A fume duct under a cutting table needs a firm end face at both ends. One end carries the hose spigot. The other carries a cover that comes off for raking out dust.

Take the datum on the duct's middle, 103 mm above its underside. The duct is 260 mm wide and 208 mm high outside, in 2 to 3 mm sheet, and is welded to your part. The spigot has a 196 mm bore, 25 mm to the left of the datum. Spigot plate and cover are 3 mm thick and have clearance holes for M6 at ±118 mm across and ±92 mm up. Their screws go in from outside, and nobody can reach a nut behind them.

Somebody tripping over the hose may pull 200 N sideways, 195 mm out. Dust is dry and abrasive.

Because no nut can be held inside the duct, the flange itself must carry threads. Sheet of 2 or 3 mm is too thin for M6 screws that are undone often, so I cut the flange from 6.35 mm S235 plate and tap it through, which gives six turns of thread.

The plate is 284 × 230 mm. That leaves 12 mm outside the duct at the sides and about 10 to 12 mm above and below, enough for a fillet weld all round. The 196 mm opening matches the spigot's bore, so there is no step between the two. It lies 25 mm off centre, as the spigot does, and still falls wholly inside the duct. The plate therefore leaves a sill above the duct's floor, 3 mm high at the opening's lowest point and higher toward the corners. Dust will settle behind it, and must be raked to the low point and drawn over.

The pull on the hose makes 200 × 195 = 39 N m. Over the 236 mm between the left and right screws that is about 165 N on two screws, which is little for M6. Corners have a 6 mm radius. The same piece fits both ends.

The part in OpenSCAD (millimetres):

```openscad
// Duct flange.

$fn = 192;

T6 = 6.35;
DUCT_X = -735;
SPIGOT = [200, 2];  // outside diameter, wall
SPIGOT_AT = [-760, 197];
DUCT_FLANGE = [284, 230];
DUCT_FLANGE_SCREWS = [118, 92];

thickness = T6;
screw_hole = 6;
corner_r = 6;

module oblong(size, r) {
    offset(r = r)
        square([size[0] - 2 * r, size[1] - 2 * r], center = true);
}

module flange() {
    rotate([90, 0, 0])
        linear_extrude(height = thickness)
            difference() {
                oblong(DUCT_FLANGE, corner_r);

                translate([SPIGOT_AT[0] - DUCT_X, 0])
                    circle(d = SPIGOT[0] - 2 * SPIGOT[1]);

                for (x = [-1, 1], z = [-1, 1])
                    translate([x * DUCT_FLANGE_SCREWS[0], z * DUCT_FLANGE_SCREWS[1]])
                        circle(d = screw_hole);
            }
}

flange();
```
